Two upright rods, 140 mm apart, guide the lifting carriage of a carton drop tester. Each runs through two plain bushes, pressed into 60 mm bores in the carriage's 30 mm decks, whose middles are 230 mm apart; the bushes are bought to suit the rod. The overhanging load presses each bush sideways on the rod with up to 2.5 kN, in opposite directions, anywhere along the travel. The ends stand in seats, bored to suit, 10 mm deep in 25 mm steel plates, with 2155 mm between the seats' floors, and must be held there from outside. Stop collars are cross-pinned to the rod with 10 mm pins, 212 and 1742 mm above the lower floor. The air carries cardboard dust, and the bushes run without grease. Yearly need: 120.

A straight, hard, smooth rod is wanted, so I start from ground, hardened shafting with a chromed surface. A diameter of 50 mm suits a stock 50 x 60 mm bush in the deck's bore. The two bush forces make a couple of 2.5 kN x 0.23 m = 575 Nm. Even if the rod took all of it at one section, the stress would be 575,000/12,270 = 47 MPa.

The rod has no shoulders, so nothing is turned along its length. It is cut and faced to 2155 mm, and the faced ends stand on the seats' floors and set the height between the plates. Each end has an M12 thread 29 mm deep, for one countersunk screw through the plate. Two 10 mm cross holes take the collar pins. They lie beyond the bushes' travel, so no bush runs over a hole's edge.

The model, in OpenSCAD:

```openscad
// Guide rod.

$fn = 96;

BASE_H = 30;
COL_H = 2190;
CAP_T = 5;
END_T = 25;
TOP_Z = COL_H - CAP_T - END_T;
GUIDE_D = 50;
SPIGOT = 10;
GUIDE_L = TOP_Z - END_T + 2 * SPIGOT;
GUIDE_THREAD = [12, 29];
COLLAR_H = 24;
COLLAR_PIN = 10;
BEAM_Z = 568;
DROP = [396, 1642];  // drop heights at the stop collars; the limit switches trip just below 400 and above 1630
DECK_SPAN = 260;
PIVOT_Z = -6;
LEAF_T = 8;
LEAF_RISE = 25;
LIFT = [for (height = DROP) height - (BEAM_Z + PIVOT_Z + LEAF_RISE + LEAF_T - BASE_H)];
COLLARS_Z = [for (i = [0, 1]) BEAM_Z - BASE_H + LIFT[i] + (2 * i - 1) * (DECK_SPAN + COLLAR_H) / 2];
PITCH = [[4, 0.7], [5, 0.8], [6, 1], [8, 1.25], [10, 1.5], [12, 1.75], [16, 2]];
eps = 0.01;

// A blind thread; its core is drilled some pitches deeper.
module tap(d, depth, runout = 3) {
    pitch = lookup(d, PITCH);
    translate([0, 0, -eps]) {
        cylinder(d = d, h = depth + eps);
        cylinder(d = d - pitch, h = depth + runout * pitch + eps);
    }
}

// Stock shafting with faced and tapped ends.
module shaft(d, length, thread, depth) {
    difference() {
        cylinder(d = d, h = length);
        tap(thread, depth);
        translate([0, 0, length]) mirror([0, 0, 1]) tap(thread, depth);
    }
}

module pins() {
    for (z = COLLARS_Z)
        translate([0, 0, z - END_T + SPIGOT])
            rotate([0, 90, 0])
                cylinder(d = COLLAR_PIN, h = 2 * GUIDE_D, center = true);
}

difference() {
    shaft(GUIDE_D, GUIDE_L, GUIDE_THREAD[0], GUIDE_THREAD[1]);
    pins();
}
```
